Two of these join the tops of the corner posts along the sides of a robot's control cabinet, and hold up the edge of the plate that carries deck and arm. At 60 cabinets a year that makes 120.

Heights are from the floor. The posts are steel, 30 wide, and stand 537 apart, face to face. Their outer sides line up with the edge of the head plate, whose underside is at 680. The rail fills the gap between the posts, right under the plate.

Inside the cabinet a cable reel hangs from the same plate. To come out sideways it drops 35 and passes below the rail, so everything under 645 must stay clear.

When the arm stops hard, up to 1.3 kN can press on the middle of one rail. The frame is joined first and then coated as a whole.

There is 35 mm of height between the plate and the reel's way out. I take 30 x 30 x 2 square tube in S235, which lies flush with the posts and leaves 5 mm over the reel.

I check it as a beam on two supports, without any help from the plate. 1.3 kN in the middle of 537 mm gives 175 N m, and on the section modulus of about 1650 mm³ that a vent hole leaves there, that is 106 MPa. A 20 x 20 x 2 tube with the same hole would see about 290 MPa, above the steel's yield of 235.

The rail is sawn square to 537 and welded between the posts. The welds close both ends, so a 5 mm hole in the middle of the underside lets the hot air out while the last seam is made.

The part in build123d (millimetres):

```python
"""Frame rail, drawn standing on one end: its length runs up z from 0, and its underside faces +x."""

from build123d import *

SKIN = 1.5
DOOR_X = 300
TUBE = 30
TUBE_WALL = 2
TUBE_CORNER = 3
FRAME_X = DOOR_X - SKIN - TUBE / 2
DOWN = (Align.CENTER, Align.CENTER, Align.MAX)
CUT = Mode.SUBTRACT


def block(x, y, z, mode=Mode.ADD, r=0, axis=Axis.Z):
    """A box between two values on each axis; r rounds its edges along the axis."""
    lo = [min(v) for v in (x, y, z)]
    box = Solid.make_box(*(max(v) - min(v) for v in (x, y, z)), Plane(lo))
    add(box.fillet(r, box.edges().filter_by(axis)) if r else box, mode=mode)


def both(size, middle=0):
    return middle - size / 2, middle + size / 2


def holes(places, d, depth):
    """Holes down the -z of each place."""
    with Locations(*places):
        Cylinder(d / 2, depth, align=DOWN, mode=CUT)


def facing(way, *points):
    """Places at the points, with their z along the way."""
    return [Location(Plane(p, z_dir=way)) for p in points]


def square_tube(length):
    with BuildPart() as tube:
        block(both(TUBE), both(TUBE), (0, length), r=TUBE_CORNER)
        block(both(TUBE - 2 * TUBE_WALL), both(TUBE - 2 * TUBE_WALL), (0, length), CUT, r=TUBE_CORNER - TUBE_WALL)
    return tube.part


with BuildPart() as rail:
    add(square_tube(2 * FRAME_X - TUBE))
    holes(facing((1, 0, 0), (TUBE / 2, 0, FRAME_X - TUBE / 2)), 5, TUBE_WALL + 1)  # vent

result = rail.part
```
